- Covers the free end of a worm shaft on a crane's slewing drive, against water jets and against touch.
- Datum: the outer face of the iron end cap, z = 0.
- End cap: face 94 mm across its narrow side, with a 58 mm recess in the middle and four M5 threads, 10 mm deep, on a 77 mm circle.
- Shaft: a hexagon end, 21 mm across flats, that turns at up to 200 rpm and stands out to z = 3. Keep at least 5 mm of air over it.
- Gasket: a foam ring, 3 mm thick, between cap and cover, with an 8.5 mm hole round each screw. It seals when squeezed by a third, and must not be crushed further.
- The cover comes off for a spanner or an encoder.
- -20 to +70 °C, sunlight, grease; 1,200 a year.

Nothing loads the cover but its screws and a stray knock, so it is a moulding: PA6-GF30, 2.5 mm thick throughout, which fills evenly. Glass fibre keeps the flange stiff between the screws, where the foam pushes back.

The flange is 92 mm across, just inside the end cap's edge. A dome in the middle stands 7.5 mm above the flange. Its inside is 9.5 mm above the end cap, which leaves 6.5 mm over the shaft. The dome's wall slopes from 60 to 42 mm across and so leaves the mould easily.

Four bosses, 8.5 mm wide and 2 mm high, stand under the flange round the screw holes. They meet the iron when the 3 mm foam is squeezed to 2 mm. The screws then neither crush the gasket nor bend the flange. But they must not be tightened fully: an M5's usual 5.5 Nm pulls with about 5.5 kN, which is 170 MPa on the 32 mm² of a boss's end, and moist PA6-GF30 gives way at about 100. Tighten them to 1 Nm, with threadlocker. That is about 1 kN a screw and 31 MPa, and still far more than the foam's push.

The holes are 5.5 mm, for M5 button-head screws 12 mm long.

The model, in OpenSCAD:

```openscad
// End cover. z = 0 is the flange's underside, 2 mm above the end cap's face; the dome points to +z.

$fn = 192;

DRAFT = 1.2;
COVER_R = 46;
COVER_WALL = 2.5;
BOSS_D = 8.5;
BOSS_H = 2;
DOME_R = 30;
DOME_TOP_R = 21;
DOME_H = 10;
COVER_SCREWS = 4;
COVER_PCR = 38.5;
COVER_CLEAR = 5.5;

eps = 0.01;
inset = COVER_WALL * tan(20);

function unit(v) = v / norm(v);

// Points of the arc of radius r that rounds corner p between a and b
function fillet(a, p, b, r, steps = 12) =
    let (
        u = unit(a - p),
        v = unit(b - p),
        half = acos(u * v) / 2,
        centre = p + unit(u + v) * r / sin(half),
        start = p + u * r / tan(half) - centre,
        from = atan2(start[1], start[0]),
        sweep = sign(cross(v, u)) * (180 - 2 * half)
    )
    [for (i = [0 : steps])
        let (t = from + sweep * i / steps)
        centre + r * [cos(t), sin(t)]];

module section() {
    inner_axis = [0, DOME_H - COVER_WALL];
    inner_top = [DOME_TOP_R - inset, DOME_H - COVER_WALL];
    inner_foot = [DOME_R - inset, 0];
    rim_bottom = [COVER_R, 0];
    rim_top = [COVER_R - COVER_WALL * tan(3), COVER_WALL];
    outer_foot = [DOME_R, COVER_WALL];
    outer_top = [DOME_TOP_R, DOME_H];
    outer_axis = [0, DOME_H];

    polygon(concat(
        [inner_axis],
        fillet(inner_axis, inner_top, inner_foot, COVER_WALL),
        fillet(inner_top, inner_foot, rim_bottom, COVER_WALL),
        [rim_bottom, rim_top],
        fillet(rim_top, outer_foot, outer_top, COVER_WALL),
        fillet(outer_foot, outer_top, outer_axis, COVER_WALL),
        [outer_axis]
    ));
}

module screw_places() {
    for (i = [0 : COVER_SCREWS - 1])
        rotate([0, 0, i * 360 / COVER_SCREWS])
            translate([COVER_PCR, 0, 0])
                children();
}

// The taper runs on by eps into the flange
module boss() {
    translate([0, 0, -BOSS_H])
        cylinder(h = BOSS_H + eps,
                 r1 = BOSS_D / 2 - BOSS_H * tan(DRAFT),
                 r2 = BOSS_D / 2 + eps * tan(DRAFT));
}

module cover() {
    difference() {
        union() {
            rotate_extrude() section();
            screw_places() boss();
        }
        screw_places()
            translate([0, 0, -BOSS_H - 1])
                cylinder(h = BOSS_H + COVER_WALL + 2, d = COVER_CLEAR);
    }
}

cover();
```
